This is the upper of two plates that form a survey drone's body. It ties in the arms and carries the avionics. Origin at its centre; all patterns repeat in four quarters unless noted.

- Arm roots: M3 screws at (79.7, 130.7), (99.4, 108.1), (66.1, 118.9) and (85.8, 96.3). Full lift puts 500 N in the plate's plane at each root.
- Spacers: M3 at (82.5, 86.5).
- Legs: M4 at (69.8, 26) and (82.8, 26).
- Cable grommets for 16 mm holes in a 2 mm panel at (44, 26).
- On top, once each: flight controller 45 x 85 mm in the middle (on four foam pads, 10 x 14 mm and 4 mm thick, at (±17, ±34)), compass at (0, -83), RTK receiver 44 x 40 mm at (-50, 66). Satellite antennas 44 mm square at (0, ±118).
- A hood surrounds it. Its inside corners lie near (74, 145), (112, 99) and (102, 67).
- Air must pass through. Damp, outdoors.
- 120 a year.

The grommets ask for a 2 mm panel, so I check that thickness against the arm load. Each root's 500 N spreads over four M3 screws. If all bear evenly on their holes, 125 / (3 x 2) = 21 MPa. The holes have play, so one screw may bear alone: 500 / (3 x 2) = 83 MPa. Phenolic laminate takes some 150 MPa along the sheet, so it carries that too.

The laminate does not conduct, so antennas and modules can be taped straight on. At 120 a year I rout it from sheet; there is no tool to pay for.

The outline follows the hood's inside with a small gap all round, and its corners are rounded to 5 mm. Screw holes are 3.4 and 4.5 mm, so that four roots and two legs can find their places.

Six vents of 14 x 28 mm stand along the sides at x = ±85. The middle one leaves 9 mm of plate to the edge. A 20 x 50 mm opening lies under the flight controller. All openings have 5 mm corners, which a small cutter follows in one pass.

The part in build123d (millimetres):

```python
"""Upper plate."""

import math
from build123d import *

DIAGONAL = 900
MOTOR_XY = DIAGONAL / 2 / math.sqrt(2)
ARM_ANGLE = 41  # from the cross axis
ARM_Z = 407
PLATE_GAP = 40
LOWER_T, UPPER_T = 3, 2
LOWER_TOP = ARM_Z - PLATE_GAP / 2
LOWER_Z = LOWER_TOP - LOWER_T
QUARTERS = [(1, -1), (1, 1), (-1, 1), (-1, -1)]  # arms 1 to 4
CLEAR = {3: 3.4, 4: 4.5}  # clearance holes
CANOPY_PLAN = [(75, 147), (116, 99), (106, 67)]  # a quarter: nose, shoulder, waist
CANOPY_POST = (82.5, 86.5)
LOWER_INSET = 3.2
UPPER_INSET = 5
PLATE_R = 5
UPPER_VENTS, UPPER_VENT = [(side * 85, y) for side in (1, -1) for y in (-54, 0, 54)], (14, 28)
UPPER_HATCH = (20, 50)
FC_GROMMET = (44, 26)
ROOT_TO_MOTOR = 260
FLANGE_X = (-43, -61)
FLANGE_SCREW_Y = 15
PHASE_HOLE = 5
PHASE_PIN = 2
SPLAY = 13
SKID_X = 162
CAP_D = 26
SKID_Z = CAP_D / 2
LEG_REACH = (LOWER_Z - SKID_Z) / math.cos(math.radians(SPLAY))
LEG_X = SKID_X - LEG_REACH * math.sin(math.radians(SPLAY))
LEG_SCREW = (6.5, 26)


def four(x, y):
    return [(sx * x, sy * y) for sx, sy in QUARTERS]


HEADINGS = [math.degrees(math.atan2(sy * math.sin(math.radians(ARM_ANGLE)), sx * math.cos(math.radians(ARM_ANGLE)))) for sx, sy in QUARTERS]
PODS = [Pos(sx * MOTOR_XY, sy * MOTOR_XY, ARM_Z) * Rot(0, 0, a) for (sx, sy), a in zip(QUARTERS, HEADINGS)]
ROOTS = [pod * Pos(-ROOT_TO_MOTOR, 0, 0) for pod in PODS]


def spot(place, x=0, y=0, z=0):
    return tuple((place * Pos(x, y, z)).position)


ROOT_SCREWS = [spot(root, x, y)[:2] for root in ROOTS for x in FLANGE_X for y in (-FLANGE_SCREW_Y, FLANGE_SCREW_Y)]
SPACERS = four(*CANOPY_POST)
LEG_SCREWS = [(side * LEG_X + x, y) for side in (1, -1) for x, y in four(*LEG_SCREW)]


def plan(inset, brow=0, side=0):
    """The hood's outline, moved in by inset all round, plus brow on the arm faces and side on the sides. A negative value moves them in less."""
    corners = [Vector(0, CANOPY_PLAN[0][1]), *map(Vector, CANOPY_PLAN), Vector(CANOPY_PLAN[2][0], 0)]
    walls = []
    for a, b, more in zip(corners, corners[1:], (0, brow, side, side)):
        out = Vector(a.Y - b.Y, b.X - a.X).normalized()
        walls.append((out, out.dot(a) - inset - more))
    quarter = [((c * m.Y - d * n.Y) / n.cross(m).Z, (d * n.X - c * m.X) / n.cross(m).Z) for (n, c), (m, d) in zip(walls, walls[1:])]
    half = quarter + [(x, -y) for x, y in quarter[::-1]]
    return (half + [(-x, -y) for x, y in half])[::-1]


def upper_plate_sketch():
    with BuildSketch() as plate:
        Polygon(*plan(UPPER_INSET, LOWER_INSET - UPPER_INSET), align=None)
        fillet(plate.vertices(), PLATE_R)
        with Locations(*UPPER_VENTS):
            RectangleRounded(*UPPER_VENT, PLATE_R, mode=Mode.SUBTRACT)
        RectangleRounded(*UPPER_HATCH, PLATE_R, mode=Mode.SUBTRACT)
        with Locations(*ROOT_SCREWS, *SPACERS):
            Circle(CLEAR[3] / 2, mode=Mode.SUBTRACT)
        with Locations(*four(*FC_GROMMET)):
            Circle(GROMMETS["deck"][0] / 2, mode=Mode.SUBTRACT)
        with Locations(*LEG_SCREWS):
            Circle(CLEAR[4] / 2, mode=Mode.SUBTRACT)
    return plate.sketch


GROMMETS = {"nose": (12, 8, 14, LOWER_T, 1.5), "deck": (16, 12, 19, UPPER_T, 1.5), "lead": (PHASE_HOLE, PHASE_PIN, 7, 2, 1)}  # hole, bore, flange, panel, flange height
sketch = upper_plate_sketch()
thickness = UPPER_T

with BuildPart() as part:
    extrude(sketch, thickness, dir=(0, 0, 1))

result = part.part
```
